Sixty a year, two to a robot: the slanting face that closes the hollow deck edge at two opposite corners.

Use the middle of the face's foot line as datum, x along it, heights from the ground. The upright inner face is 377 long and runs from 770 to 840. Above that it slopes to the deck plate's edge, which lies 62.3 further in at 924 and runs from x = -114 to x = 163. At the left end, seen from outside, the next face turns away by 50°; at the right end by 40°. Both neighbours are 3 mm sheet with the same upright height.

The part carries nothing but its share of the deck edge's stiffness. It gets knocks, mud and spray, and its seams must look closed.

The deck's edge is shorter than the foot line and isn't centred over it. So the sloping part has to taper unevenly: 74 mm comes off its top at the left end and 25 at the right. That is what makes the part handed.

I cut this from 3 mm mild steel, like its neighbours, and bend it once by 37°. The laser makes the slanted ends for nothing, where a sawn or ground mitre would need fitting.

The metal lies outside the given faces and its ends are cut square. Neighbouring sheets then touch at their inner edges and leave an open V outside, which takes the weld. Notches 2 mm wide at both ends of the crease keep the bend clear of the corners, and are filled in the same run. It is painted after welding.

The part in CadQuery (millimetres):

```python
"""Right-hand corner skirt."""

import math
import cadquery as cq

BEND_R = 4  # inside radius
SEAM = 0.05  # off an edge that is welded to its neighbour
DECK_Z = 930
DECK_T = 6
HULL_TOP = DECK_Z - DECK_T
BAND_Z, CREASE_Z, SKIRT_T, RELIEF = 770, 840, 3, 2
DECK_NOSE = 405  # half width of the end faces
BAND = (647, 788, 1077)  # inside: half width, half length of the side, half length
CROWN_X, CROWN_Y = 583, 980
CROWN = (CROWN_X, CROWN_Y - (CROWN_X - DECK_NOSE) * (BAND[2] - BAND[1]) / (BAND[0] - DECK_NOSE), CROWN_Y)  # the same at the top of the shoulder


def octagon(half_width, half_side, half_length):
    """The deck's corners about its middle, counterclockwise from the left end of the rear face."""
    half = [(-DECK_NOSE, -half_length), (DECK_NOSE, -half_length), (half_width, -half_side), (half_width, half_side)]
    return [cq.Vector(s * x, s * y, 0) for s in (1, -1) for x, y in half]


def skirt_place(k):
    """Where face k of the deck's edge lies: x runs along it, y points inward."""
    a, b = octagon(*BAND)[k], octagon(*BAND)[(k + 1) % 8]
    return cq.Plane(origin=(a + b) * 0.5, xDir=b - a, normal=(0, 0, 1))


k = 1

frame = skirt_place(k)
half = frame.toLocalCoords(octagon(*BAND)[k + 1]).x - SEAM
start, end = (frame.toLocalCoords(p) for p in octagon(*CROWN)[k:k + 2])
rise = cq.Vector(0, start.y, HULL_TOP - CREASE_Z)
shoulder = cq.Plane(origin=(0, 0, CREASE_Z), xDir=(1, 0, 0), normal=cq.Vector(1, 0, 0).cross(rise))
relief = [(1, CREASE_Z - SKIRT_T), (-2 * SKIRT_T, CREASE_Z - SKIRT_T), *[shoulder.toWorldCoords((0, SKIRT_T, out)).toTuple()[1:] for out in (2 * SKIRT_T, -1)]]

bend = math.atan2(rise.y, rise.z)
outer_z = CREASE_Z + SKIRT_T * math.tan(bend / 2)
skirt = (
    cq.Workplane("YZ")
    .polyline([
        (0, BAND_Z),
        (0, CREASE_Z),
        (start.y, HULL_TOP),
        (start.y - SKIRT_T * math.cos(bend), HULL_TOP + SKIRT_T * math.sin(bend)),
        (-SKIRT_T, outer_z),
        (-SKIRT_T, BAND_Z),
    ])
    .close()
    .extrude(half, both=True)
    .edges(cq.selectors.NearestToPointSelector((0, 0, CREASE_Z)))
    .fillet(BEND_R)
    .edges(cq.selectors.NearestToPointSelector((0, -SKIRT_T, outer_z)))
    .fillet(BEND_R + SKIRT_T)
)

for way, tip in ((-1, start.x + SEAM), (1, end.x - SEAM)):
    skirt = skirt.cut(
        cq.Workplane(shoulder)
        .polyline([(way * half, 0), (way * half, rise.Length), (tip, rise.Length)])
        .close()
        .extrude(SKIRT_T, both=True)
    )
    # filled by the weld
    skirt = skirt.cut(
        cq.Workplane("YZ")
        .workplane(offset=way * half)
        .polyline(relief)
        .close()
        .extrude(RELIEF, both=True)
    )

result = skirt
```
